A robot's elbow drive works the forearm through this lever and a link; it turns with the reducer's output and carries the link's pin 300 mm from the axis, on 150 machines a year. The output face has a 100 mm pilot bore, shared with a stub shaft pressed into the lever, and twelve M12 screws at 103 mm radius, in three groups at 60°, 180° and 300° from the lever's line (±8° and ±24° in each), inside a grease seal of 224 mm inner diameter; the pin has a 56 mm press spigot and eight M10 screws on an 84 mm circle. The link pulls with up to 43 kN at 33° to the lever, in a plane 75 mm beside its middle, only 28 mm lies between the output face and the moving arm, and an 8 mm pin at 205 mm radius must lock the lever for zeroing.

The sideways offset of the link governs, more than the torque. The pull along the lever is 43 x cos 33° = 36 kN, and 75 mm beside the plate it bends it flat with 2.7 kN m. Near the pin, where about 139 mm of width remains, 24 mm of S355 sees some 210 MPa of bending and pull. The twist adds about 75 of shear, which makes 250 combined. A 16 mm plate would see over 450 in bending alone and yield. At 24 it still clears the arm by 4 mm.

The outline runs from a 122 radius at the hub to 56 at the pin, straight from the laser. The plate is then ground flat, and the 100 and 56 bores are cut in one set-up, which holds the 300 mm distance.

The twelve M12 threads are blind, because they lie inside the grease seal and a through hole would leak. Their core holes are 20.5 deep at full diameter, and the drill's point goes 3.1 further and leaves 0.4 of floor. The full thread therefore ends at about 16, for screws that enter 15. The eight M10 threads at the pin lie outside the seal and go through. The 8 mm zeroing hole is on the centre line.

The model, in CadQuery:

```python
"""Crank. The drive's axis is z and the lever's line is +x; the arm's side lies at z = 0 and the output face at z = 24."""

import cadquery as cq
from math import acos, cos, degrees, radians, sin


def polar(length, angle, origin=(0, 0)):
    return origin[0] + length * cos(radians(angle)), origin[1] + length * sin(radians(angle))


def circle_of(count, d, first=0):
    return [polar(d / 2, first + 360 * k / count) for k in range(count)]


CRANK = 300  # crank and forearm tail
LEAD = 1  # lead-in chamfer of seats and spigots
CLAMP_D = 7  # holes by which the plate is held for boring; they stay open
ZERO_D = 8
ZERO_R = 205
OUTPUT_PILOT_D = 100
CARRIER_SCREWS = [polar(103, group + step) for group in (60, 180, 300) for step in (-24, -8, 8, 24)]
CARRIER_TAP = 20.5
CRANK_T = 24
CRANK_R = (122, 56)
CRANK_SPIGOT_D = 56
CRANK_PIN_SCREWS = circle_of(8, 84, 22.5)
CRANK_CLAMPS = [(230, 0), (118, 68), (118, -68)]  # all outside the output's O-ring

# A plate's outline, drawn anticlockwise round its two circles
normal = degrees(acos((CRANK_R[0] - CRANK_R[1]) / CRANK))
crank = (
    cq.Workplane("XY")
    .moveTo(*polar(CRANK_R[0], -normal))
    .lineTo(*polar(CRANK_R[1], -normal, (CRANK, 0)))
    .threePointArc((CRANK + CRANK_R[1], 0), polar(CRANK_R[1], normal, (CRANK, 0)))
    .lineTo(*polar(CRANK_R[0], normal))
    .threePointArc((-CRANK_R[0], 0), polar(CRANK_R[0], -normal))
    .close()
    .extrude(CRANK_T)
)

# Seats with a lead-in at their mouth
crank = (
    crank.faces(">Z").workplane(origin=(0, 0, 0))
    .hole(OUTPUT_PILOT_D)
    .faces("<Z").edges(cq.selectors.RadiusNthSelector(0))
    .chamfer(LEAD)
)
crank = (
    crank.faces(">Z").workplane(origin=(CRANK, 0, 0))
    .hole(CRANK_SPIGOT_D)
    .faces(">Z").edges(cq.selectors.RadiusNthSelector(0))
    .chamfer(LEAD)
)

crank = (
    crank.faces(">Z").workplane(origin=(CRANK, 0, 0))
    .pushPoints(CRANK_PIN_SCREWS)
    .hole(10)
)
crank = (
    crank.faces(">Z").workplane(origin=(0, 0, 0))
    .pushPoints([(ZERO_R, 0)])
    .hole(ZERO_D)
)
crank = (
    crank.faces(">Z").workplane(origin=(0, 0, 0))
    .pushPoints(CARRIER_SCREWS)
    .hole(12, CARRIER_TAP)
)
crank = (
    crank.faces(">Z").workplane(origin=(0, 0, 0))
    .pushPoints(CRANK_CLAMPS)
    .hole(CLAMP_D)
)

result = crank
```
